Users turn this part by hand, often in gloves, to press a heated plate onto sample tubes. It sits in a round dish in an instrument's lid, 75 mm across at its floor and wider above, and turns freely on a 14 mm spindle neck. Taking the slotted metal ring it rests on as datum, the dish's floor is 1.5 mm below, the neck ends 15 mm above, and a fixed washer of 28 mm lies 10.5 mm above. Inside it a ratchet disc of 37 mm, with a bore of 18.4 mm, must slide up and down. The disc's three pawls, 4 mm radially by 4.2 mm, centred on a 14.5 mm radius, reach through to the ring and are driven round by this part. The drive slips at 0.125 N m. A thin disc closes the top and must lift off for service. One per machine, 800 yearly.

Knob, clutch housing and pawl driver can be one moulded cup, so I mould it in PC-ABS, which is tough and looks clean unpainted. Machining the flutes and pockets 800 times a year would cost more than the mould.

The outside is 72 mm, 1.5 mm clear of the dish all round. At that size slipping takes only 0.125 N m / 0.036 m = 3.5 N at the rim. Eighteen shallow flutes, 0.8 mm deep, give gloves a hold. It stands 17 mm high, which covers the spindle's end.

The floor is 3 mm thick, with three openings of 4.4 x 4.6 mm that let the pawls slide but not twist. A hub of 18 mm guides the ratchet disc. It is 10.3 mm high, so it stays 0.2 mm below the washer and the wheel is never clamped. Its bore is 14.3 mm.

A ledge 1.5 mm below the rim takes the closing disc flush. To leave the mould, the cup's wall leans 2° outside and 3° inside, the hub 0.8° and its bore 0.6°.

The model, in CadQuery:

```python
"""Pressure wheel."""

import math
import cadquery as cq

THIN = 1.52
NECK_D = 14
RING_Z = (240.3, 247)
PAWLS = 3
PAWL_R = (12.5, 16.5)
PAWL_W = 4.2
PAWL_DISC = (18.4, 37, 2)
WHEEL_D = 72
WHEEL_Z = RING_Z[1]
WHEEL_TOP = 264
WHEEL_WALL = 3
WHEEL_HUB = 18
FLUTES = 18


def tan(degrees):
    return math.tan(math.radians(degrees))


def tub(size, r, z0, z1, draft):
    """A rounded rectangle at z0 that grows by the draft toward z1."""
    grow = abs(z1 - z0) * tan(draft)
    start = cq.Sketch().rect(size[0], size[1]).vertices().fillet(r)
    end = cq.Sketch().rect(size[0] + 2 * grow, size[1] + 2 * grow).vertices().fillet(r + grow)
    return (
        cq.Workplane("XY")
        .placeSketch(start.moved(cq.Location((0, 0, z0))), end.moved(cq.Location((0, 0, z1))))
        .loft(ruled=True)
    )


def turned(points):
    """A body of revolution about z from (radius, z) points."""
    return cq.Workplane("XZ").polyline(points).close().revolve(360, (0, 0), (0, 1))


PAWL_Z = WHEEL_Z + WHEEL_WALL
WAVE = (19, 24, 5.5)
WASHER_Z = PAWL_Z + PAWL_DISC[2] + WAVE[2]

WHEEL_H, CAP_D, HUB_H = WHEEL_TOP - WHEEL_Z, WHEEL_D - 5, WASHER_Z - 0.2 - WHEEL_Z

r, lean, bore = WHEEL_D / 2, WHEEL_H * tan(2), NECK_D / 2 + 0.15
inner, ledge = r - WHEEL_WALL - 0.8, WHEEL_H - THIN

flute = cq.Solid.makeCone(10 / 2 + lean, 10 / 2, WHEEL_H)
flutes = cq.Workplane("XY").polarArray(r + 4.2, 180 / FLUTES, 360, FLUTES).eachpoint(flute)

pawl_way = tub((PAWL_R[1] - PAWL_R[0] + 0.4, PAWL_W + 0.4), 0.3, 0, WHEEL_WALL, 1)
pawl_ways = cq.Workplane("XY").polarArray(sum(PAWL_R) / 2, 0, 360, PAWLS).eachpoint(pawl_way.val())

wheel = (
    turned([
        (bore, 0),
        (r - lean - 1, 0),
        (r - lean, 1),
        (r, WHEEL_H),
        (CAP_D / 2 + 0.15, WHEEL_H),
        (CAP_D / 2 + 0.15, ledge),
        (inner, ledge),
        (inner - lean, WHEEL_WALL + 1),
        (inner - lean - 1, WHEEL_WALL),
        (WHEEL_HUB / 2, WHEEL_WALL),
        (WHEEL_HUB / 2 - 0.1, HUB_H),
        (bore + 0.1, HUB_H),
    ])
    .cut(flutes)
    .cut(pawl_ways)
)

result = wheel
```
